Two ropes raise and lower an exoskeleton's upper arm. Design the wheel they pull on, one piece for either shoulder; 40 a year.

z runs outward along the axis. The wheel sits on a 25 mm journal ending at z 15.2, with two 6 mm pins 7 mm either side of the axis, across the arm, and two M4 threads 8 mm either side, along it. The bearing's inner ring may be touched up to 28 mm diameter. The fixed plate's face is at z 12, with a 42 mm boss up to z 16, bored 34 mm. Outside, the cover leaves a radius of 37.6 and z 21.7.

The ropes are 2 mm with 4.8 mm end balls, run at a 70 mm pitch diameter, leave rearward above and below, and must be laid in by hand. The drive gives 20 N m at most, but a hard pull down on the arm puts 38 N m on the wheel.

A 10 mm buffer stands on the plate at radius 26.5, up to z 18. At mid travel it lies opposite the arm; it must stop the wheel 90 degrees either way.

Peak rope pull is 38 / 0.035 = 1,090 N, and the ropes rub in their grooves, so I use 7075-T6. Rim, grooves, recess and hub are turned; the rest is milled.

The wheel fills z 12.5 to 21 at 74 mm diameter. Each rope has its own 2.4 mm groove, so they never cross. The balls drop into seats 55 degrees either side of the arm, one open to each face, and sit 0.2 mm below it. The rope leaves its slot over a 5 mm radius instead of a sharp corner. This symmetry lets one piece serve both shoulders.

Underneath, a 43 mm recess clears the boss by 0.5 mm, and a 28 mm hub reaches the journal. The two pins take the torque, 38 / 0.014 = 2,710 N each, and share the rope's side pull, 545 N each. With the arm level the two add up on one pin: 3,255 N, or 99 MPa over the 5.5 mm of hole below its lead-in, far under the 500 MPa or so at which 7075-T6 yields. The M4 screws are countersunk and only clamp.

The buffer runs in a blind arc under the wheel, out of reach of fingers, whose flat ends stop it at 90 degrees.

The part in FreeCAD (millimetres):

```python
"""Joint pulley."""

import math

import FreeCAD as App
import Part
from FreeCAD import Vector

HANDS = (1, -1)
UP = Vector(0, 0, 1)
ORIGIN = Vector(0, 0, 0)
CLEAR = {3: 3.4, 4: 4.5, 5: 5.5}
SINK = 2.24  # ISO 10642 head, in diameters
LEAD_IN = 0.3


def polar(radius, angle, centre=(0, 0)):
    return centre[0] + radius * math.cos(math.radians(angle)), centre[1] + radius * math.sin(math.radians(angle))


def holes(points, d, depth, sink):
    """Like holes: drilled or reamed down from the points, with a countersink or a lead-in."""
    r, mouth = d / 2, sink / 2
    hole = turned([(0, 0), (mouth, 0), (r, r - mouth), (r, -depth), (0, -depth)])
    return [hole.translated(Vector(*p)) for p in points]


ELEVATION_RANGE = (-20, 150)
OVERTRAVEL = 5  # from the software limit to the buffer
ROPE = 2
GROOVE_W, ROPE_SLOT, HORN_R, BALL_SEAT, BALL_ROOM = 2.4, 2.6, 5, 5, 2.6  # a ball's room either side of its rope
CRANK_R = 7
CRANK_LEAD = 90
RING_FACE = 28
TRUNNION_Z = 15.2
PULLEY_D, PULLEY_FLANGE, PULLEY_Z, PULLEY_RECESS = 70, 74, (12.5, 21), (43, 16.5)
ANCHOR_ANGLE = 55  # the ropes' anchors lie either side of the arm
GROOVE_Z = {way: face + way * BALL_ROOM for way, face in zip(HANDS, PULLEY_Z)}  # each ball lies 0.2 under its face
PULLEY_SCREWS = [(s * 8, 0) for s in HANDS]
JOURNAL = 6
BUFFER_D = 10
STOP_TRACK = (18, 32)
STOP_TRACK_Z = 18.5


def post(d, z0, z1, at=(0, 0)):
    return Part.makeCylinder(d / 2, abs(z1 - z0), Vector(*at, min(z0, z1)))


def raise_(outline, z0, z1):
    return outline.translated(Vector(0, 0, z0)).extrude(Vector(0, 0, z1 - z0))


def turned(points):
    """A solid of revolution about z through (radius, z)."""
    corners = [Vector(r, 0, z) for r, z in points]
    return Part.Face(Part.makePolygon(corners + corners[:1])).revolve(ORIGIN, UP, 360)


def sector(inner, outer, first, last):
    """Part of a ring, between two angles."""
    arcs = [Part.makeCircle(r, ORIGIN, UP, first, last) for r in (inner, outer)]
    ends = [Part.makeLine(Vector(*polar(inner, a), 0), Vector(*polar(outer, a), 0)) for a in (first, last)]
    return Part.Face(Part.Wire([arcs[0], ends[1], arcs[1], ends[0]]))


def horn_centre(pitch_d):
    """The round corner over which a rope leaves its groove for the anchor on the x axis."""
    across = ROPE_SLOT / 2 + HORN_R
    return math.sqrt(((pitch_d - ROPE) / 2 - HORN_R) ** 2 - across**2), across


def horn_angle(pitch_d):
    return math.degrees(math.atan2(*horn_centre(pitch_d)[::-1]))


def ball_radius(pitch_d):
    return horn_centre(pitch_d)[0] - BALL_SEAT / 2 + 0.2


def rope_anchor(pitch_d):
    """An open slot with a flared mouth."""
    x, y = horn_centre(pitch_d)
    ball, past, angle = ball_radius(pitch_d), pitch_d / 2 + 5, horn_angle(pitch_d)
    lip_r = 1.5
    lip_x, lip_y = polar(HORN_R + lip_r, angle, (x, y))
    top = lip_y + lip_r
    half = [
        Part.makeLine(Vector(ball, ROPE_SLOT / 2, 0), Vector(x, ROPE_SLOT / 2, 0)),
        Part.makeCircle(HORN_R, Vector(x, y, 0), UP, -90, angle),
        Part.makeCircle(lip_r, Vector(lip_x, lip_y, 0), UP, 90, 180 + angle),
        Part.makeLine(Vector(lip_x, top, 0), Vector(past, top, 0)),
    ]
    edges = half + [e.mirror(ORIGIN, Vector(0, 1, 0)) for e in half]
    edges.append(Part.makeLine(Vector(past, top, 0), Vector(past, -top, 0)))
    edges.append(Part.makeLine(Vector(ball, -ROPE_SLOT / 2, 0), Vector(ball, ROPE_SLOT / 2, 0)))
    return Part.Face(Part.Wire(Part.sortEdges(edges)[0]))


def anchor_at(angle, face, lane):
    """An anchor: its angle, its open face, the floor of the rope's slot and the deeper floor of the ball's seat."""
    way = math.copysign(1, lane - face)
    return angle, face, lane + way * GROOVE_W / 2, lane + way * BALL_ROOM


def cut_anchors(body, pitch_d, anchors):
    for angle, face, slot, floor in anchors:
        rope_slot = raise_(rope_anchor(pitch_d), *sorted((face, slot)))
        # the rope's ball is laid in from the face
        seat = post(BALL_SEAT, face, floor, (ball_radius(pitch_d), 0))
        for tool in (rope_slot, seat):
            body = body.cut(tool.rotated(ORIGIN, UP, angle))
    return body


def rope_grooves(rim, pitch_d, *zs):
    floor = (pitch_d - ROPE) / 2
    return [p for z in zs for p in ((rim, z - GROOVE_W / 2), (floor, z - GROOVE_W / 2), (floor, z + GROOVE_W / 2), (rim, z + GROOVE_W / 2))]


DRIVE_PINS = [polar(s * CRANK_R, CRANK_LEAD) for s in HANDS]
PULLEY_HOLES = holes([(*p, PULLEY_Z[1]) for p in DRIVE_PINS], JOURNAL, PULLEY_Z[1] - TRUNNION_Z, JOURNAL + 2 * LEAD_IN) + holes(
    [(*p, PULLEY_Z[1]) for p in PULLEY_SCREWS], CLEAR[4], PULLEY_Z[1] - TRUNNION_Z, 4 * SINK
)
PULLEY_ANCHORS = [anchor_at(way * ANCHOR_ANGLE, face, GROOVE_Z[way]) for way, face in zip(HANDS, PULLEY_Z)]


def stop_track(z0, z1):
    """The blind arc in the pulley's inner face; its ends meet the buffer."""
    half, (inner, outer) = (ELEVATION_RANGE[1] - ELEVATION_RANGE[0]) / 2 + OVERTRAVEL, STOP_TRACK
    track = raise_(sector(inner, outer, 150 - half, 210 + half), z0, z1)
    for way, low in zip(HANDS, (BUFFER_D / 2, -BUFFER_D / 2 - outer)):
        end = Part.makeBox(2 * outer, outer, z1 - z0 + 2, Vector(0, low, z0 - 1))
        track = track.cut(end.rotated(ORIGIN, UP, 180 + way * half))
    return track.makeFillet(3.2, [e for e in track.Edges if e.BoundBox.ZLength > 1])


rim, hub, (recess, web) = PULLEY_FLANGE / 2, RING_FACE / 2, PULLEY_RECESS
inside = [(0, TRUNNION_Z), (hub, TRUNNION_Z), (hub, web), (recess / 2, web), (recess / 2, PULLEY_Z[0])]
pulley = turned([*inside, (rim, PULLEY_Z[0]), *rope_grooves(rim, PULLEY_D, *GROOVE_Z.values()), (rim, PULLEY_Z[1]), (0, PULLEY_Z[1])])
pulley = cut_anchors(pulley, PULLEY_D, PULLEY_ANCHORS)
pulley = pulley.cut(stop_track(PULLEY_Z[0], STOP_TRACK_Z))
for hole in PULLEY_HOLES:
    pulley = pulley.cut(hole)

result = pulley.removeSplitter()
Part.show(result)
```
